With wet fingers or thin gloves, a navigator flips a sextant's dark glasses in and out of the light by a small grip on each frame. The grip screws into an M1.6 hole, 4.2 mm deep, in the frame's 3 mm wide top edge. The next frames stand only 0.8 mm away on either side, so the grip must stay within the width of its own frame. It should stand at least 5 mm proud and take a 5 N push from the side at its tip. It is fitted once and stays for life, in salt air; four go on each instrument, 800 a year.

A 3 mm wide edge with neighbours close by leaves room for a grip no more than 3 mm across. It is turned from C360 brass bar, 6.3 mm high, with a round head of 3 mm on a neck that narrows to 1.3 mm, where the 5 N causes about 87 MPa. The fingertip catches under the head, and the round end has nothing to tear a glove.

The M1.6 thread alone would be weak: 5 N at 6.3 mm is 32 N·mm, over 200 MPa in its core. A flat shoulder 2.8 mm across therefore seats on the frame and takes the tilt. The thread then only pulls with 32/1.4 = 23 N, which is 22 MPa.

The threaded end is 3 mm long in a hole of 4.2 mm, and its first millimetre is relieved, so the shoulder always seats first. There is no slot or flat for a tool. A pin vice on the body runs it in once. Years of pushes from both sides can work a bare thread this short loose, so it goes in clean and dry with a drop of medium-strength threadlocker. What squeezes out under the shoulder is wiped off, and the grip is left alone for a day while the rest sets.

The model, in OpenSCAD:

```openscad
// Finger pin. Fitted once, with medium-strength threadlocker on its thread.

$fn = 96;

PITCH = 0.35;
FINGER_H = 6.3;

d = 1.6;
length = 3;
root = d / 2 - 0.65 * PITCH;
relief = max(1.5 * PITCH, 1);

// Points of the arc from p to q, without p; it bulges to the left for r > 0, to the right for r < 0
function radius_arc(p, q, r) =
    let (
        chord = q - p,
        half = norm(chord) / 2,
        left = [-chord[1], chord[0]] / (2 * half),
        centre = (p + q) / 2 - sign(r) * sqrt(r * r - half * half) * left,
        start = atan2(p[1] - centre[1], p[0] - centre[0]),
        sweep = -sign(r) * 2 * asin(half / abs(r)),
        steps = ceil($fn * abs(sweep) / 360)
    )
    concat(
        [for (i = [1 : steps - 1])
            let (a = start + sweep * i / steps)
            centre + abs(r) * [cos(a), sin(a)]],
        [q]
    );

// Half section of the pin: thread with chamfer and relief, then the finger
module half_section() {
    polygon(concat(
        [
            [0, -length],
            [root, -length],
            [d / 2, -length + 0.65 * PITCH],
            [d / 2, -relief],
            [root, -relief],
            [root, 0],
            [1.4, 0],
            [1.4, 0.8]
        ],
        radius_arc([1.4, 0.8], [1.05, 3.7], 2.2),
        radius_arc([1.05, 3.7], [1.5, FINGER_H - 1.5], -1.5),
        radius_arc([1.5, FINGER_H - 1.5], [0, FINGER_H], -1.5)
    ));
}

module pin() {
    rotate_extrude() half_section();
}

pin();
```
